A 5.2 kg crawler is pulled out from under houses by hand. It needs something at its rear to take hold of.

1. Datum: the middle of the screw line on the rear wall; x across, z out of the wall. The wall is 2 mm plastic, leans 3° and is 187 mm wide here.
2. The wall has four 3.4 mm holes at x = ±66 and ±82. M3 screws come from inside.
3. Four fingers go in between wall and grip: at least 100 mm wide and 18 mm deep.
4. Nothing reaches further out than z = 46, the line of the rear tyres.
5. An aerial socket with an 8 mm nut sits 20 mm below the screw line at x = −83. Keep it free.
6. It carries the whole weight, 52 N, at the middle of the grip.
7. Mud, damp and knocks. 150 a year.

I make a blade on two feet, with the finger slot between them: 116 mm wide and 20 mm deep. The tyre line leaves no room for much more, because the grip behind the slot needs its own 23 mm. The grip bar is thickened to 11 mm; the rest of the blade is 7.6 mm. The blade rises 11° from level.

With 52 N on the bar, 32 mm from the wall, the two webs beside the slot carry the bending. They are 23 × 7.6 mm each, so the stress is 52 × 32 / 443, about 4 MPa, small for nylon.

Each foot is 32 × 10 × 6 mm and takes two heat-set M3 inserts in holes 5 mm deep, so the screws come from inside and nothing shows. At 150 a year, sintered PA12 needs no tool, and the slot, the slope and the rounded edges need no supports.

The part in build123d (millimetres):

```python
"""Tail plate. A spoiler on two feet, with room for fingers between it and the shell. Its origin lies on the shell's rear wall, z pointing back along the wall's normal, x across and y down the wall."""

import math
from build123d import *

DRAFT = 3
RIM_Z = 80
TAIL_X = -178
TAIL_FOOT, TAIL_Z, TAIL_TIP_X, TAIL_END_X, TAIL_HALF, TAIL_T, TAIL_RISE = (6, 32, 10), 160, -208, -217, 81, 8, 11
TAIL_SLOT, TAIL_PAD, TAIL_SCREW_Y = (20, 116), (132, 3), (-82, -66, 66, 82)


def tan(degrees):
    return math.tan(math.radians(degrees))


UP = (Align.CENTER, Align.CENTER, Align.MIN)
CUT = Mode.SUBTRACT


def rear_x(z):
    return TAIL_X + (z - RIM_Z) * tan(DRAFT)


foot_t, foot_l, foot_h = TAIL_FOOT
(gap, slot_l), (pad_l, pad_h) = TAIL_SLOT, TAIL_PAD
tip, reach = rear_x(TAIL_Z) - TAIL_TIP_X, rear_x(TAIL_Z) - TAIL_END_X
blade = Plane((0, 0, 0), x_dir=(1, 0, 0), z_dir=(0, -1, -tan(TAIL_RISE - DRAFT)))
with BuildPart() as pad:
    with BuildSketch(blade.offset(-TAIL_T / 2)):
        with Locations((0, (gap + reach) / 2)):
            RectangleRounded(pad_l, reach - gap, 9)
    extrude(amount=TAIL_T + pad_h)
    fillet(pad.edges().filter_by(Axis(blade.origin, blade.z_dir), reverse=True), pad_h - 0.5)
with BuildPart() as tail:
    with BuildSketch(blade) as plan:
        with Locations((0, (tip + 1) / 2)):
            Rectangle(2 * TAIL_HALF, tip - 1)
        fillet(plan.vertices().group_by(Axis.Y)[-1], TAIL_T / 2 + 1)
    extrude(amount=TAIL_T / 2 - 0.2, both=True)
    fillet([e for e in tail.edges().filter_by(Axis(blade.origin, blade.z_dir), reverse=True) if e.center().Z > foot_t], TAIL_T / 2 - 1)
    with BuildSketch(blade):
        RectangleRounded(slot_l, 2 * (gap + 1), 8)
    extrude(amount=TAIL_T, both=True, mode=CUT)
    add(pad.part)
    with BuildSketch():
        with GridLocations(slot_l + foot_l - 1, 0, 2, 1):
            RectangleRounded(foot_l, foot_h, 3)
    extrude(amount=foot_t)
    with Locations(*[(y, 0) for y in TAIL_SCREW_Y]):  # for heat-set inserts M3
        Cylinder(2, 5, align=UP, mode=CUT)

result = tail.part
```
